All supplies of a welding robot plug in at the back of its base, on this part. Datum: floor level and the middle of the base, seen from inside the robot with X to the right, in mm.
- Opening in the cast base: X -185 to 185, Y 34 to 132. The rear face is flat to X ±215, rounds off to ±235, and reaches up to Y 160.
- Six M6 threads: X -200, 0 and 200, at Y 22 and 144.
- Behind the opening, a wall from X 72 to 80 keeps water from the electrics. Water goes on the right.
- Two rectangular inlets: cutouts 112 × 35 and 65 × 35, flanges 140 × 43 and 93 × 43, M4 screws at 130 × 32 and 83 × 32.
- Round inlets: three M16, one M20.
- Four M20 hose unions, 27 across flats.
- Plugs are pulled by hand, often roughly. Hoses drip.
- 1,500 a year.

Many holes in one flat piece suit the laser. The plate is 4 mm S235, 430 × 144 mm, zinc plated because water will drip on it. Four millimetres is stiff enough for rough hands and gives the inlets' M4 screws a full diameter of thread, so they need no nuts.

The wall settles the layout. The four unions stand to its right, in a square of 40 mm pitch that leaves over 8 mm between their hexagons, even corner to corner. All electrics stand to its left.

The two rectangular inlets share the lower row at Y 62, with 9.5 mm between their flanges. The round inlets stand above them at Y 114, clear of the large plugs. Every cutout lies inside the opening, so nothing behind the plate touches the casting.

Holes for the round threads are 0.4 mm over size.

The part in CadQuery (millimetres):

```python
"""Connector plate."""

import cadquery as cq


def grid(us, vs):
    return [(u, v) for u in us for v in vs]


CLEAR = {3: 3.4, 4: 4.5, 5: 5.5, 6: 6.6, 8: 9, 10: 11, 12: 13.5, 16: 17.5}
TUNNEL_TOP = 160
PLATE_SCREWS = grid((-200, 0, 200), (22, 144))
SHEET = 4
PLATE = (-215, 215, 12, TUNNEL_TOP - 4, 6)  # the plate's outline
# screws and cutout
SIZE_24B, SIZE_10B = ((130, 32), (112, 35)), ((83, 32), (65, 35))  # heavy-duty housings to EN 175301-801, for six and three modules
HEAVY_INLETS = {"Power inlet": ((-108, 62), SIZE_24B), "Weld inlet": ((18, 62), SIZE_10B)}
ROUND_INLETS = {"signal": ((-108, 114), 16), "thermal switch": ((-28, 114), 16), "gun power": ((8, 114), 20), "gun signal": ((44, 114), 16)}
WATER_INLETS = grid((110, 150), (58, 98))
UNION = (20, 14, 36)  # bulkhead union: thread, its length, and how far its inner hose end stands behind the plate's face

u0, u1, v0, v1, r = PLATE
piece = (
    cq.Workplane("XY", origin=(u0, v0, 0))
    .box(u1 - u0, v1 - v0, SHEET, centered=False)
    .edges("|Z")
    .fillet(r)
)

for spot, (screws, cutout) in HEAVY_INLETS.values():
    window = cq.Workplane("XY").center(*spot).rect(*cutout).extrude(SHEET).edges("|Z").fillet(4)
    taps = cq.Workplane("XY").center(*spot).rect(*screws, forConstruction=True).vertices().circle(4 / 2).extrude(SHEET)
    piece = piece.cut(window).cut(taps)

holes = [(PLATE_SCREWS, CLEAR[6]), (WATER_INLETS, UNION[0] + 0.4), *(([spot], d + 0.4) for spot, d in ROUND_INLETS.values())]
for spots, d in holes:
    piece = piece.faces(">Z").workplane(origin=(0, 0, SHEET)).pushPoints(spots).hole(d)

result = piece
```
